A roller chain drives each wheel of a robot through a sprocket beside its hub.

Measured from the wheel's axis and from the face of the spacer that carries the part:
- Chain: 9.525 mm pitch, 6.35 mm rollers, 5.72 mm between its inner plates.
- The driving sprocket has 15 teeth; the wheel must turn at a third of its speed.
- The spacer has a spigot 29.8 mm in diameter and 4 mm long, which centres the part.
- Six M5 screws on a 47.6 mm circle hold it, with heads 9.5 mm across on the outer face.
- Torque is 21 N m in use, and 75 N m if the motor stalls.
- Low mass is wanted, since the robot is near its weight limit. Four are needed a year.

A third of the speed from 15 teeth means 45 teeth, on a pitch circle of 136.5 mm. For four pieces, a flat plate with laser-cut teeth needs no gear cutter.

The plate is 5 mm thick. That is more than the 4 mm spigot, so the screws clamp it, and it leaves 0.36 mm a side inside the chain. I use 7075-T6 because it is harder than 6061 and the rollers work directly on the teeth.

The 30 mm bore centres on the spigot. At 75 N m each of the six screws carries 75 / 0.0238 / 6 = 525 N.

Six 28 mm windows, set between the screws, take out about 50 g. They leave spokes 17 mm wide and a 6 mm rim under the tooth gaps.

On square-edged teeth, 5 mm thick right to their tips, a chain more than 0.36 mm out of line would land on the tips and could climb off. So both sides of the teeth are bevelled on a lathe: 1.2 mm off each side at the tips, running out 3 mm further in, where the rollers' seats end. That leaves the tips 2.6 mm thick, and they enter a chain that is up to (5.72 - 2.6) / 2 = 1.56 mm out of line.

The part in build123d (millimetres):

```python
"""Wheel sprocket."""

import math
from build123d import *

X = Vector(1, 0, 0)
Z = Vector(0, 0, 1)


def sin(degrees):
    return math.sin(math.radians(degrees))


def cos(degrees):
    return math.cos(math.radians(degrees))


def bearing_of(x, y):
    return math.degrees(math.atan2(y, x))


def polar(r, degrees):
    return r * cos(degrees), r * sin(degrees)


M5_HOLE = 5.5
CHAIN_PITCH = 9.525
ROLLER = 6.35
WHEEL_TEETH = 45
SPROCKET_T, SPROCKET_BORE, SPROCKET_PCD, SPROCKET_SCREWS, SPROCKET_WINDOW = 5, 30, 47.6, 6, (45, 28)
TOOTH_BEVEL = (1.2, 3)  # off each side at the tips, and how far in it runs out


def pitch_radius(teeth):
    return CHAIN_PITCH / 2 / sin(180 / teeth)


def tip_radius(teeth):
    return pitch_radius(teeth) + 0.2 * CHAIN_PITCH


SPROCKET_HOLES = [polar(SPROCKET_PCD / 2, 360 * k / SPROCKET_SCREWS) for k in range(SPROCKET_SCREWS)]


def bores(d, spots):
    """Round holes right through the flat piece that is being built."""
    with Locations(*spots):
        Hole(d / 2)


def sprocket_face(teeth):
    """Tooth form to ISO 606, with a gap on +x."""
    pitch_r, seat, flank, span = pitch_radius(teeth), 0.505 * ROLLER, 0.12 * ROLLER * (teeth + 2), 70 - 45 / teeth
    tip_r = tip_radius(teeth)
    end = Vector(pitch_r - seat * cos(span), seat * sin(span))
    centre = Vector(pitch_r - (seat + flank) * cos(span), (seat + flank) * sin(span))
    turn = bearing_of(centre.X, centre.Y) - math.degrees(math.acos((centre.length**2 + tip_r**2 - flank**2) / (2 * centre.length * tip_r)))
    tip = Vector(*polar(tip_r, turn))
    middle = centre + ((end + tip) / 2 - centre).normalized() * flank
    low = [Vector(p.X, -p.Y) for p in (tip, middle, end)]
    arcs = [low, (low[2], X * (pitch_r - seat), end), (end, middle, tip), (tip, Vector(*polar(tip_r, 180 / teeth)), Vector(*polar(tip_r, 360 / teeth - turn)))]
    return Face(Wire([Edge.make_three_point_arc(*[p.rotate(Axis.Z, 360 * k / teeth) for p in arc]) for k in range(teeth) for arc in arcs]))


with BuildPart() as sprocket:
    extrude(sprocket_face(WHEEL_TEETH), amount=SPROCKET_T, dir=Z)
    with BuildSketch(Plane.XZ):  # what the lathe takes off both sides of the teeth, drawn on past the faces and the tips
        tip_r, (deep, far) = tip_radius(WHEEL_TEETH), TOOTH_BEVEL
        for side, way in ((0, 1), (SPROCKET_T, -1)):
            Polygon((tip_r - 2 * far, side - way * deep), (tip_r + far, side - way * deep), (tip_r + far, side + way * 2 * deep), align=None)
    revolve(axis=Axis.Z, mode=Mode.SUBTRACT)
    bores(SPROCKET_BORE, [(0, 0)])
    bores(M5_HOLE, SPROCKET_HOLES)
    with PolarLocations(SPROCKET_WINDOW[0], SPROCKET_SCREWS, 180 / SPROCKET_SCREWS):
        Hole(SPROCKET_WINDOW[1] / 2)

result = sprocket.part
```
